Under a pool cleaner hang rows of hinged flaps that seal against the pool's floor. This bracket carries two of them. Datum: the flaps' hinge axis at the bracket's middle; x along it, y toward the keel, z up, in mm.

- The body's floor is a flat sheet from z 2.7 to 5.3. Only at the bracket's end by the cleaner's middle, beyond 26.9 from the datum, is it hollowed from below; there a rib 2.4 wide, over the hinge axis, still reaches down to z 2.7.
- It has two holes at x ±17.5, 5.4 wide, from y 3.05 to 5.65, and a slot 18.3 long from y −5.2 to −2.8.
- The keel's face is at y 6.5.
- The flaps' middles are at x ±25. Each has a round bead 4.6 across and 35.4 long; its middle 25.4 belongs to the flap's blade.
- The flaps' backs need a stop at y 3.1, down to z −8.5.
- Load: 20 N along y, when the skirt meets a step.
- It goes on by hand, without tools. Sand everywhere; 240,000 a year.

The floor itself can close the hinge. The beads drop into a slot that is open at the top, and once the bracket is on, they can't leave. Three knuckles carry the beads' ends, with 0.2 mm of play round them for sand. A rail behind them, which reaches 8.5 mm below the axis, joins the knuckles and stops the flaps.

Two hooks snap through the floor and catch by 0.7 mm. Standing on the top face they would be only 2.7 mm long and bend by 23%. Slits beside and behind them run 6 mm down into the bracket, which makes them 8.7 mm long and brings the strain to 2.2%. Acetal takes that.

The hooks shouldn't also carry the push. A tenon, 18 × 2.2 mm, stands in the floor's slot, where 20 N makes 0.5 MPa in shear. Three pads reach to within 0.1 mm of the keel. Together they keep the bracket from shifting, and the barbs over their ledges.

The model, in CadQuery:

```python
"""Skirt bracket. Three knuckles take the beads of two flaps; the floor closes their slots. Two hooks snap into the floor.

A tenon in the floor and three pads against the keel take the flaps' push, and keep the barbs over their ledges."""

import math
import cadquery as cq

DRAFT, WALL = 0.6, 2.6  # of the mouldings
LEAN = math.tan(math.radians(DRAFT))
FLOOR_Z = -46.5
RAMP_Y = 16
SKIRT_PITCH = 50
KNUCKLE_X = 12.7
HINGE_Y = 22.5
BEAD_R = 2.3
HINGE_Z = FLOOR_Z - BEAD_R - 0.4
HOOK_X, HOOK_W, HOOK_T, HOOK_BARB, RAIL_Y = 17.5, 5, 1.6, 0.75, (-5.1, -3.1)  # brackets
RAIL_H, TENON_X, TENON_T, PAD_X = 8.5, 9, 2.2, 40
BRACKET_TOP = FLOOR_Z - HINGE_Z
CATCH_Z = BRACKET_TOP + WALL + 0.1


def drafted(x0, x1, y0, y1, narrow):
    """A block from the bracket's top, drawn in by the draft on its way down to z = narrow."""
    return (
        cq.Workplane("XY", origin=((x0 + x1) / 2, (y0 + y1) / 2, BRACKET_TOP))
        .rect(x1 - x0, y1 - y0)
        .extrude(narrow - BRACKET_TOP, taper=DRAFT)
    )


def across(bar, x0, x1, toward):
    """The bar from x0 to x1 at the bracket's top; its ends lean in upward (toward 1) or downward (-1)."""
    reach = 10
    far = BRACKET_TOP + toward * reach
    ends = (
        cq.Workplane("XZ")
        .polyline([(x0, BRACKET_TOP), (x1, BRACKET_TOP), (x1 - reach * LEAN, far), (x0 + reach * LEAN, far)])
        .close()
        .extrude(10, both=True)
    )
    return bar.intersect(ends)


def bracket_slots():
    """The slot of the beads, and the slits and reliefs that let the hooks spring."""
    top, radius, back, face = BRACKET_TOP, BEAD_R + 0.2, -RAIL_Y[0], -RAIL_Y[1]
    bead = (
        cq.Workplane("YZ")
        .moveTo(-radius - 0.05, top)
        .lineTo(-radius, 0)
        .threePointArc((0, -radius), (radius, 0))
        .lineTo(radius + 0.05, top)
        .close()
        .extrude(SKIRT_PITCH + 1, both=True)
    )
    left, right = HOOK_X - HOOK_W / 2, HOOK_X + HOOK_W / 2
    slit = (
        drafted(left - 1.2, right + 1.2, face + HOOK_T, back + 0.5, top - 6)
        .union(drafted(left - 1.2, left, face - 0.3, back + 0.5, top - 6))
        .union(drafted(right, right + 1.2, face - 0.3, back + 0.5, top - 6))
    )
    return [bead, slit, slit.mirror("YZ")]


top, end, keel = BRACKET_TOP, SKIRT_PITCH - 0.2, HINGE_Y - RAMP_Y - 0.1
back, face, gap = -RAIL_Y[0], -RAIL_Y[1], KNUCKLE_X + 0.3
hook = [(face + HOOK_T, top), (face + HOOK_T - 0.05, CATCH_Z + 2.6), (face + 0.5, CATCH_Z + 2.6), (face - HOOK_BARB, CATCH_Z + 0.4), (face - HOOK_BARB, CATCH_Z), (face, CATCH_Z), (face, top)]
tenon = [(-back, top), (0.02 - back, top + 1.6), (0.6 - back, top + WALL - 0.2), (TENON_T - 0.6 - back, top + WALL - 0.2), (TENON_T - 0.02 - back, top + 1.6), (TENON_T - back, top)]

knuckle_bar = (
    cq.Workplane("YZ")
    .moveTo(back, top)
    .lineTo(back - 0.05, -1)
    .threePointArc((0, -5.6), (0.05 - back, -1))
    .lineTo(-back, top)
    .close()
    .extrude(SKIRT_PITCH + 1, both=True)
)
hook_bar = cq.Workplane("YZ").polyline(hook).close().extrude(SKIRT_PITCH, both=True)
tenon_bar = cq.Workplane("YZ").polyline(tenon).close().extrude(SKIRT_PITCH, both=True)

bracket = drafted(-end, end, face, back, -RAIL_H)
for x0, x1 in ((-end, -SKIRT_PITCH / 2 - gap), (gap - SKIRT_PITCH / 2, SKIRT_PITCH / 2 - gap), (SKIRT_PITCH / 2 + gap, end)):
    bracket = bracket.union(across(knuckle_bar, x0, x1, -1))
for x in (-PAD_X, 0, PAD_X):
    bracket = bracket.union(drafted(x - 1.5, x + 1.5, back - 1, keel, 1 - RAIL_H))
for x in (-HOOK_X, HOOK_X):
    bracket = bracket.union(across(hook_bar, x - HOOK_W / 2, x + HOOK_W / 2, 1))
bracket = bracket.union(across(tenon_bar, -TENON_X, TENON_X, 1))
for slot in bracket_slots():
    bracket = bracket.cut(slot)

result = bracket
```
